Under the flat belly of a small quadcopter hangs a 10 g camera, and this part joins the two. From the belly's surface at the craft's middle, y to the rear: the belly is 0.9 mm thick, with windows 4.4 wide and 3.2 long at x ±9, their front edges at y -21.15, and pilot holes for 1.4 mm screws at (±11, 18). A gate mark of 6 mm diameter stands 0.9 mm proud at (0, -3). The camera's case has its flat top 4.5 mm below the belly and sends up two 1.4 x 5 screws at (0, -16) and (0, 2). At the rear a battery door is hinged at y 26.3, 1.1 mm above the surface. When it stands open at 90 degrees, this part must stop it at y 25.4 against a careless 5 N push down on its edge, 18 mm behind the hinge. Its bearings stand 0.9 mm proud beyond x ±8.2, from y 25. Build 100,000 a year.

Two hooks in the windows and two screws at the rear hold the plate, which halves the screws and lets the camera go on as a finished unit. I mould it in ABS, parted at the plate.

The plate is 27 x 45.7 mm and 1.1 mm thick. A hollow plinth, 17.5 x 26 mm at its foot, reaches down to the camera, with two bosses inside for its screws. The hollow also clears the gate mark.

The door's push sets the rear end. At worst the stop's upper edge takes the door, 3.1 mm below the hinge, so 5 N at 18 mm becomes 5 x 18 / 3.1 = 29 N. Four ribs, 1.1 mm thick and 2 mm deep, run forward from a cross bar to the plinth. Over their 8.8 mm² that is about 3 MPa. The push points forward, which drives the hooks further home.

The rear corners are cut away, so that the plate can slide back past the door's bearings when it is unhooked.

CAD program (FreeCAD, mm):

```python
"""Camera mount. A plate under the belly, on two hooks and two screws, that carries the camera.

z counts up from the ground the craft stands on; the belly's surface is at z = 51.5.
"""

import math
import FreeCAD as App
import Part
from FreeCAD import Vector

BELLY_Z = 51.5
WALL = 0.9
SMALL_SCREW = (1.4, 5)
MOUNT_SCREW = (1.4, 4)
PILOT = 0.8
CLEAR = 0.25
MOUNT_SCREWS = [(11, 18), (-11, 18)]
DOOR_TONGUE = 16
CAMERA_Z = 36.5
CASE_TOP = [(0, 24, 38, 4), (7, 23, 37, 4), (10.5, 19, 34, 3)]  # above the seam, width, length, corner
CASE_WALL = 1.1
HANG_SCREWS = [(0, -16), (0, 2)]
MOUNT_W, MOUNT_T, MOUNT_FRONT, PLINTH = 27, 1.1, -21, (17.5, 26, -7)  # plinth: width, length, y
MOUNT_REAR, STOP_Y, STOP_W = 24.7, 25.38, 14  # the open door stops on a ledge 4 below its hinge
HOOK_X, HOOK_W, HOOK_L, HOOK_Z = 9, 4, 1.6, BELLY_Z + WALL + 0.15  # the mount's front hooks into the belly


def post(d, z0, z1, at=((0, 0),), draft=0.9):
    """Round posts or cored holes, d across at z1 and wider toward z0."""
    height = abs(z1 - z0)
    axis = Vector(0, 0, z1 - z0)
    if draft:
        foot = d / 2 + height * math.tan(math.radians(draft))
        return [Part.makeCone(foot, d / 2, height, Vector(x, y, z0), axis) for x, y in at]
    return [Part.makeCylinder(d / 2, height, Vector(x, y, z0), axis) for x, y in at]


def rect(length, width, x, y, z):
    """A level rectangle around (x, y)."""
    a, b = length / 2, width / 2
    corners = [(-a, -b), (a, -b), (a, b), (-a, b), (-a, -b)]
    return Part.makePolygon([Vector(x + u, y + v, z) for u, v in corners])


def slab(length, width, z0, z1, at=((0, 0),), draft=0.6):
    """Ribs, blocks or windows, length by width at z1 and wider toward z0."""
    height = abs(z1 - z0)
    if not draft:
        return [Part.makeBox(length, width, height, Vector(x - length / 2, y - width / 2, min(z0, z1))) for x, y in at]
    grow = 2 * height * math.tan(math.radians(draft))
    return [
        Part.makeLoft([rect(length + grow, width + grow, x, y, z0), rect(length, width, x, y, z1)], True, True)
        for x, y in at
    ]


def pair(x, y):
    return [(x, y), (-x, y)]


MOUNT_Z, PLINTH_Z = BELLY_Z - MOUNT_T, CAMERA_Z + CASE_TOP[-1][0]

rear = MOUNT_REAR
mount = Part.makeBox(MOUNT_W, rear - MOUNT_FRONT, MOUNT_T, Vector(-MOUNT_W / 2, MOUNT_FRONT, MOUNT_Z))
# room to slide past the door's cradles
notch_w, notch_l = MOUNT_W - DOOR_TONGUE + 0.4, 2 * HOOK_L + 0.6
mount = mount.cut(slab(notch_w, notch_l, MOUNT_Z, BELLY_Z, pair(MOUNT_W / 2, rear), draft=0))

# round the plate's front corners and the notches' inner corners
notch_x, notch_y = (MOUNT_W - notch_w) / 2, rear - notch_l / 2
upright = [e for e in mount.Edges if e.BoundBox.ZLength > MOUNT_T / 2]
front = [e for e in upright if abs(e.CenterOfMass.y - MOUNT_FRONT) < 0.01]
mount = mount.makeFillet(1.5, front)
inner = [
    e for e in mount.Edges
    if e.BoundBox.ZLength > MOUNT_T / 2
    and abs(abs(e.CenterOfMass.x) - notch_x) < 0.01
    and abs(e.CenterOfMass.y - notch_y) < 0.01
]
mount = mount.makeFillet(0.6, inner)
mount = mount.cut(post(MOUNT_SCREW[0] + CLEAR, MOUNT_Z - 1, BELLY_Z + 1, MOUNT_SCREWS, draft=0))

hook = [(0, -1.5), (MOUNT_T, -1.5), (MOUNT_T, 1.2), (-HOOK_L, 1.2), (-HOOK_L, 0.2), (0.4 - HOOK_L, 0), (0, 0), (0, -1.5)]
for x in (HOOK_X, -HOOK_X):
    outline = Part.makePolygon([Vector(x - HOOK_W / 2, MOUNT_FRONT + v, HOOK_Z + w) for v, w in hook])
    mount = mount.fuse(Part.Face(outline).extrude(Vector(HOOK_W, 0, 0)))

width, length, y = PLINTH
mount = mount.fuse(slab(width, length, MOUNT_Z, PLINTH_Z, [(0, y)], draft=2)).removeSplitter()
mount = mount.cut(slab(width - 2 * CASE_WALL, length - 2 * CASE_WALL, BELLY_Z + 1, PLINTH_Z + CASE_WALL, [(0, y)], draft=2))

start, bar = y + length / 2 - 0.5, rear - CASE_WALL / 2  # ribs and a cross bar take the door's push
ribs = slab(CASE_WALL, bar - start, MOUNT_Z, MOUNT_Z - 2, [(x, (start + bar) / 2) for x in (-7, -2.4, 2.4, 7)], draft=2)
ribs += slab(DOOR_TONGUE - 0.4, CASE_WALL, MOUNT_Z, MOUNT_Z - 2, [(0, bar)], draft=0)
ribs += slab(STOP_W, STOP_Y - bar, MOUNT_Z - 2, MOUNT_Z - 0.9, [(0, (STOP_Y + bar) / 2)], draft=0)
for rib in ribs:
    mount = mount.fuse(rib)
mount = mount.fuse(post(3.2, PLINTH_Z + 0.5, BELLY_Z - 0.2, HANG_SCREWS)).removeSplitter()
mount = mount.cut(post(PILOT * SMALL_SCREW[0], PLINTH_Z - 1, BELLY_Z + 1, HANG_SCREWS, draft=0))

result = mount.removeSplitter()
Part.show(result)
```
